Two screws hold each propeller of our drone, and their heads would dig into its carbon hub. We want a piece on top that spreads their force.

The hub is 36 x 20 mm with round ends and 7 mm thick, with two 3.1 mm holes 12 mm apart. The motor's 4 mm pilot ends 2 mm below the hub's top. Its two M3 threads start right under the hub and are 7.5 mm deep.

At full speed, 6,200 rpm, the propeller pulls upwards with 31 N. The motor's torque peaks at 0.75 N m. Whatever you add turns with it, so it has to be symmetrical, and nothing should stand up that could catch a sleeve or a cable. Propellers are changed in the field with a hex key. 240 a year.

The part turns at 6,200 rpm, so it is a plain symmetrical shape: a plate with round ends, 36 x 18 mm. It covers the hub's full length and stays 1 mm inside each of its long edges.

The loads are small. The torque gives 0.75 N m / 12 mm = 63 N across each screw, and the thrust adds 16 N of pull. 6061 is ample, laser-cut, then drilled and countersunk in a jig and anodised.

The thickness of 4 mm comes from the screw heads. Countersunk M3 heads lie flush, so nothing can catch. Their seats are 1.7 mm deep and leave 2.3 mm of full metal to press on the carbon. The pilot ends inside the hub, so the plate needs no middle hole.

M3 x 16 screws pass 4 mm of plate and 7 mm of hub. That leaves 5 mm in the motor's threads, clear of their end.

CAD program (FreeCAD, mm):

```python
"""Propeller plate."""

import FreeCAD as App
import Part
from FreeCAD import Vector

CLEAR = {2.2: 2.6, 2.5: 2.9, 3: 3.4, 4: 4.5, 5: 5.5}
SINK_D = 6.8                    # ISO 10642 M3 head
PROP_HOLES = [(-6, 0), (6, 0)]
PROP_PLATE_L, PROP_PLATE_W, PROP_PLATE_T = 36, 18, 4

r = PROP_PLATE_W / 2
x0 = PROP_PLATE_L / 2 - r
outline = Part.Wire([
    Part.LineSegment(Vector(-x0, -r, 0), Vector(x0, -r, 0)).toShape(),
    Part.Arc(Vector(x0, -r, 0), Vector(x0 + r, 0, 0), Vector(x0, r, 0)).toShape(),
    Part.LineSegment(Vector(x0, r, 0), Vector(-x0, r, 0)).toShape(),
    Part.Arc(Vector(-x0, r, 0), Vector(-x0 - r, 0, 0), Vector(-x0, -r, 0)).toShape(),
])
plate = Part.Face(outline).extrude(Vector(0, 0, PROP_PLATE_T))

sink_depth = (SINK_D - CLEAR[3]) / 2    # 90 degree countersink
for x, y in PROP_HOLES:
    plate = plate.cut(Part.makeCylinder(CLEAR[3] / 2, PROP_PLATE_T, Vector(x, y, 0)))
    plate = plate.cut(Part.makeCone(CLEAR[3] / 2, SINK_D / 2, sink_depth,
                                    Vector(x, y, PROP_PLATE_T - sink_depth)))

result = plate
Part.show(result)
```
